A hip drive needs a body that holds gear and motor on one axis and plugs into the leg's 120 H7 ring, where eight M5 on a 140 mm circle hold it; peak torque is 220 N·m and 50 are made a year. From the gear's seat, positive toward the motor, the ring's face is at −2 mm, the output bearing's 130 mm outer ring ends at −13 and must be pressed there from inside a 130 mm bore, and the gear ring is 110 mm across and 8 mm wide, with sixteen M4 on a 100 mm circle. A 32 × 4 shaft seal sits at 0, a 37 × 7 bearing at 4, the 85 mm stator at 17 to 30 with coils from 12, and an end cap on eight M3, 91 mm circle, at 52.5; grease must stay in. Two M3 from the output bearing's housing screw into this body on the same 140 mm circle, each 12.5° from an M5, and keep the drive shut until it is bolted into the ring.

Gear and rotor must run true to each other, so both seat on one wall of one turned piece. 7075-T6 also leads the motor's heat to the link.

The wall is 11 mm thick, just what seal and bearing need one behind the other. Between the bearing's 44 mm hub and 78 mm it is turned down to a 4 mm web to save weight. The sixteen M4 share 220 N·m / 50 mm, 275 N each. They are 16 mm long and pass the 8 mm gear ring, so 8 mm of each, twice its diameter, holds in threads 12.5 mm deep.

A 150 mm flange, 5 mm thick, lies between the ring and the bearing's housing. In front of it a 129.92 mm spigot reaches to −13 mm and presses the outer ring; its groove holds a 1.5 mm O-ring cord.

Round the stator the body is waisted to 90 mm, a 2.5 mm wall. It grows to 97 mm only at the end, where the cap's M3 threads need the metal.

The part in FreeCAD (millimetres):

```python
"""Motor housing 32 flat."""

import math
import FreeCAD as App
import Part
from FreeCAD import Vector

WIDE_SLIP = 0.08
LEAD_IN = 0.5
PITCH = {3: 0.5, 4: 0.7, 5: 0.8, 6: 1, 8: 1.25, 10: 1.5, 12: 1.75}
TAP_DRILL = {3: 2.5, 4: 3.3, 5: 4.2, 6: 5, 8: 6.8, 10: 8.5, 12: 10.2}
CLEAR = {3: 3.4, 4: 4.5, 5: 5.5, 6: 6.6, 8: 9}


class Gear:
    """The gear end of a cartridge. z = 0 is the circular spline's seat; the output lies toward -z, the motor toward +z."""

    spline = (110, 83, 8)  # circular spline: outside, inside, width
    spline_screws = ("Sunk", 4, 16, 100, 16)  # head, thread, length, circle, count
    roller = (90, 130, 16)  # crossed roller bearing: bore, outside, width
    face = -33  # z of the output face
    outside = 150
    pilot = 120  # in its link, H7
    pilot_end = 14
    link_circle = 140  # eight M5
    web_d = 78  # of the recess in the motor housing's wall

    @property
    def roller_z(self):
        return self.face + OUTPUT_SPACER

    @property
    def spigot_z(self):
        return self.roller_z + self.roller[2]

    @property
    def flange_z(self):
        return self.spigot_z + SPIGOT_L

    @property
    def link_z(self):
        return self.flange_z + FLANGE_T

    @property
    def waist_z(self):
        return self.pilot_end + MOTOR_TAPER_L + 1


OUTPUT_SPACER = 4
SPIGOT_L = 6
FLANGE_T = 5
FLAT = Gear()  # its short cup leaves room for the hips
CLOSING_ANGLE = 55
MOTOR_BODY_D, MOTOR_WALL_Z, MOTOR_END_Z, MOTOR_TAPER_L = 97, 11, 52.5, 5
MOTOR_WAIST_D, MOTOR_WAIST_END = 90, 40  # the body is thick only at its end, under the cap's screws
MOTOR_HUB_D, MOTOR_WEB = 44, 4  # between the rotor bearing's hub and the gear's screws the wall is a web
STATOR_D = 85
STATOR_Z = (17, 30)
ROTOR_BEARING = (25, 37, 7)
LIP_SEAL = (25, 32, 4)
CAP_CIRCLE = 91
O_GROOVE = (2, 1.2)
WAYS = {"+Z": Vector(0, 0, 1), "-Z": Vector(0, 0, -1)}


def polar(r, angle, centre=(0, 0)):
    return centre[0] + r * math.cos(math.radians(angle)), centre[1] + r * math.sin(math.radians(angle))


def bolt_circle(d, count, start=None):
    """Evenly spaced spots; without a start, +y lies midway between two of them."""
    start = 90 + 180 / count if start is None else start
    return [polar(d / 2, start + 360 * k / count) for k in range(count)]


def turned(profile):
    """Revolves the corners (diameter, z) or (diameter, z, chamfer)."""
    spots, points = [Vector(p[0] / 2, 0, p[1]) for p in profile], []
    for k, p in enumerate(profile):
        if p[2:]:
            for j in (k - 1, (k + 1) % len(spots)):
                points.append(spots[k] + (spots[j] - spots[k]).normalize() * p[2])
        else:
            points.append(spots[k])
    section = Part.Face(Part.makePolygon(points + [points[0]]))
    return section.revolve(Vector(0, 0, 0), Vector(0, 0, 1), 360)


def seats(way, level, spots):
    """Places on a face, each with the direction that points out of the face along the way."""
    return [(Vector(x, y, level), WAYS[way]) for x, y in spots]


def holes(body, places, d, depth):
    return body.cut([Part.makeCylinder(d / 2, depth, at, out * -1) for at, out in places])


def tapped(body, places, thread, depth):
    """Blind threads, drilled three pitches deeper."""
    body = holes(body, places, thread, depth)
    return holes(body, places, TAP_DRILL[thread], depth + 3 * PITCH[thread])


def closing_seats(gear, level):
    return seats("-Z", level, bolt_circle(gear.link_circle, 2, CLOSING_ANGLE))


gear = FLAT

spigot, pilot, seat, groove = gear.roller[1] - WIDE_SLIP, gear.pilot - WIDE_SLIP, gear.spline[0], gear.spigot_z + O_GROOVE[0]
floor, (_, thread, _, circle, count) = gear.roller[1] - 2 * O_GROOVE[1], gear.spline_screws

piece = turned([
    (seat + 4, gear.spigot_z), (spigot, gear.spigot_z, LEAD_IN), (spigot, groove), (floor, groove), (floor, groove + O_GROOVE[0]), (spigot, groove + O_GROOVE[0]),
    (spigot, gear.flange_z), (gear.outside, gear.flange_z, LEAD_IN), (gear.outside, gear.link_z, LEAD_IN), (pilot, gear.link_z),
    (pilot, gear.pilot_end), (MOTOR_BODY_D, gear.pilot_end + MOTOR_TAPER_L), (MOTOR_BODY_D, gear.waist_z), (MOTOR_WAIST_D, gear.waist_z),
    (MOTOR_WAIST_D, MOTOR_WAIST_END), (MOTOR_BODY_D, MOTOR_WAIST_END), (MOTOR_BODY_D, MOTOR_END_Z, 0.3), (STATOR_D, MOTOR_END_Z, LEAD_IN),
    (STATOR_D, STATOR_Z[0]), (STATOR_D - 4, STATOR_Z[0]), (STATOR_D - 4, MOTOR_WALL_Z), (ROTOR_BEARING[1], MOTOR_WALL_Z, LEAD_IN),
    (ROTOR_BEARING[1], LIP_SEAL[2]), (LIP_SEAL[1], LIP_SEAL[2]), (LIP_SEAL[1], 0, LEAD_IN), (seat, 0), (seat, -gear.spline[2], LEAD_IN), (seat + 4, -gear.spline[2]),
])

web_base, web_depth = Vector(0, 0, MOTOR_WEB), MOTOR_WALL_Z - MOTOR_WEB
recess = Part.makeCylinder(gear.web_d / 2, web_depth, web_base).cut(Part.makeCylinder(MOTOR_HUB_D / 2, web_depth, web_base))
piece = piece.cut(recess)

piece = tapped(piece, seats("-Z", 0, bolt_circle(circle, count)), thread, 12.5)
piece = holes(piece, seats("+Z", gear.link_z, bolt_circle(gear.link_circle, 8)), CLEAR[5], FLANGE_T)
piece = holes(piece, closing_seats(gear, gear.flange_z), 3, FLANGE_T)
piece = tapped(piece, seats("+Z", MOTOR_END_Z, bolt_circle(CAP_CIRCLE, 8, 0)), 3, 8)

result = piece
Part.show(result)
```
